- Carries three swinging blades under a robotic mower; 2,800 rpm, in wet grass with occasional stones.
- Datum: the flat underside of the drive hub, 38 mm across. A 14 mm pilot stands 2 mm below it, and there are three M4 threads on a 28 mm circle.
- A washer and screw on the spindle's end reach 6.1 mm below the datum.
- Blade pivots: 85 mm from the axis, 120° apart, midway between the hub's threads. Each blade hangs on an M4 shoulder screw from below, with 6 mm of thread, its shoulder seated 7 mm below the datum.
- Blades reach 24.6 mm outward from the pivot and 10.4 mm the other way; a struck blade must be free to fold inward.
- Each blade pulls outward with about 19 N.
- A fixed guard above leaves 6 mm over the datum.
- 30,000 a year.

Hub and blades sit at different heights, so the disc is a shallow dish: 3 mm thick, with its rim 4 mm lower than its centre. The hub's screw heads and the spindle screw then end 0.9 mm above the rim's underside, out of the grass.

Glass-filled PA6 is stiff and tough, though stone hits still need a test, and one moulding includes the six ribs that brace the rim. At 190 mm across, the disc covers a folded blade to within a millimetre.

Plastic threads would wear with blade changes. Each pivot gets a boss 11.5 mm across that makes the disc 8 mm deep there, with a 5.6 mm hole for a brass M4 insert melted in from above. The insert's head rests on the boss, so the blade screw can't draw it out. A 14.1 mm centre hole fits the pilot, which keeps the disc running true.

The part in build123d (millimetres):

```python
"""Blade disc. The z axis is the spindle's, pointing up; the datum, the hub's underside, lies at z = 68 (HUB_Z)."""

import math
from build123d import *

DRAFT = 1
CLEAR = 4.3
BLADE_PIVOT = 85
BLADES = 3
DISC_R, DISC_Z, DISC_T = 95, 61, 3
INSERT_HOLE = 5.6
INSERT_L = 8
HUB_Z = 68
HUB_PCD = 28
HUB_PILOT = 14
UP = Vector(0, 0, 1)


def tan(degrees):
    return math.tan(math.radians(degrees))


def polar(r, degrees, centre=(0, 0)):
    return centre[0] + r * math.cos(math.radians(degrees)), centre[1] + r * math.sin(math.radians(degrees))


def circle_of(r, count, start=0, centre=(0, 0)):
    return [polar(r, start + 360 * k / count, centre) for k in range(count)]


def oblong(width, length, r=0, at=(0, 0)):
    return [(at[0] + i * width / 2, at[1] + j * length / 2, r) for i, j in ((1, -1), (1, 1), (-1, 1), (-1, -1))]


def moved(a, b, c, by):
    """The corner b (x, y, radius) between a and c, moved to the right of its way."""
    u, v = (Vector(q[0] - p[0], q[1] - p[1]).normalized() for p, q in ((a, b), (b, c)))
    p = Vector(*b[:2]) + (u + v).cross(UP) * (by / (1 + u.dot(v)))
    return p.X, p.Y, b[2] and max(b[2] + by * math.copysign(1, u.cross(v).Z), 0.3)


def grown(corners, by):
    """An outline, given anticlockwise, moved outward."""
    return [moved(a, b, c, by) for a, b, c in zip(corners[-1:] + corners[:-1], corners, corners[1:] + corners[:1])]


def outline(corners, z=0.0):
    """The wire through corners (x, y, radius)."""
    edges, turns = [], []
    for a, b, c in zip(corners[-1:] + corners[:-1], corners, corners[1:] + corners[:1]):
        p = Vector(*b[:2], z)
        u, v = ((Vector(*q[:2], z) - p).normalized() for q in (a, c))
        r, half = b[2] if len(b) > 2 else 0, math.radians(u.get_angle(v)) / 2
        turns.append((p + u * (r / math.tan(half)), p + (u + v).normalized() * (r / math.sin(half) - r), p + v * (r / math.tan(half))) if r else (p,))
    for turn, following in zip(turns, turns[1:] + turns[:1]):
        edges += [Edge.make_three_point_arc(*turn)] if len(turn) == 3 else []
        edges.append(Edge.make_line(turn[-1], following[0]))
    return Wire(edges)


def slab(corners, z0, z1, grow=0.0, draft=DRAFT):
    """An outline at z0, drawn to z1 and narrowing on the way."""
    if not draft:
        return Solid.extrude(Face(outline(grown(corners, grow), z0)), (0, 0, z1 - z0))
    return Solid.make_loft([outline(grown(corners, grow), z0), outline(grown(corners, grow - abs(z1 - z0) * tan(draft)), z1)], ruled=True)


def peg(d, z0, z1, at=(0, 0), draft=DRAFT):
    """A round boss, pin or hole, d across at z0 and narrowing toward z1."""
    base, length = Plane((*at, z0), x_dir=(1, 0, 0), z_dir=(0, 0, z1 - z0)), abs(z1 - z0)
    return Solid.make_cone(d / 2, d / 2 - length * tan(draft), length, base) if draft else Solid.make_cylinder(d / 2, length, base)


def rod(d, z0, z1, at=(0, 0)):
    return peg(d, z0, z1, at, 0)


def rib(a, b, z0, z1, t=2.0):
    """A rib from a to b in plan, t thick at its root z0."""
    way = math.degrees(math.atan2(b[1] - a[1], b[0] - a[0]))
    return Pos((a[0] + b[0]) / 2, (a[1] + b[1]) / 2) * Rot(Z=way) * slab(oblong(math.dist(a, b), t), z0, z1, draft=0.7)


def profile(corners):
    """A half section (r, z, radius), to be revolved about z."""
    return Plane.XZ * Face(outline(corners))


def sheet_of(centre, t):
    """The section of a wall t thick along an open line (r, z, radius)."""
    head, tail = ((2 * a[0] - b[0], 2 * a[1] - b[1]) for a, b in (centre[:2], centre[:-3:-1]))
    right, left = ([moved(a, b, c, by) for a, b, c in zip([head, *centre], centre, [*centre[1:], tail])] for by in (t / 2, -t / 2))
    return right + left[::-1]


def blade_places():
    return [Rot(Z=360 * k / BLADES) * Pos(BLADE_PIVOT, 0) for k in range(BLADES)]


def hub_screws():
    return circle_of(HUB_PCD / 2, 3, 60)


def disc_line():
    high, low = HUB_Z - DISC_T / 2, DISC_Z + DISC_T / 2
    return [(HUB_PILOT / 2 + 0.05, high, 0), (24, high, 10), (45, low, 10), (DISC_R, low, 0)]


top, pivots = DISC_Z + DISC_T, [tuple(place.position)[:2] for place in blade_places()]
with BuildPart() as disc:
    revolve(profile(sheet_of(disc_line(), DISC_T)), Axis.Z)
    add([peg(11.5, top - 1, DISC_Z + INSERT_L, at) for at in pivots] + [rib(polar(30, a), polar(DISC_R - 6, a), top - 0.5, top + 4) for a in range(0, 360, 60)])
    add([rod(INSERT_HOLE, DISC_Z, DISC_Z + INSERT_L, at) for at in pivots] + [rod(CLEAR, HUB_Z - DISC_T, HUB_Z, at) for at in hub_screws()], mode=Mode.SUBTRACT)

result = disc.part
```
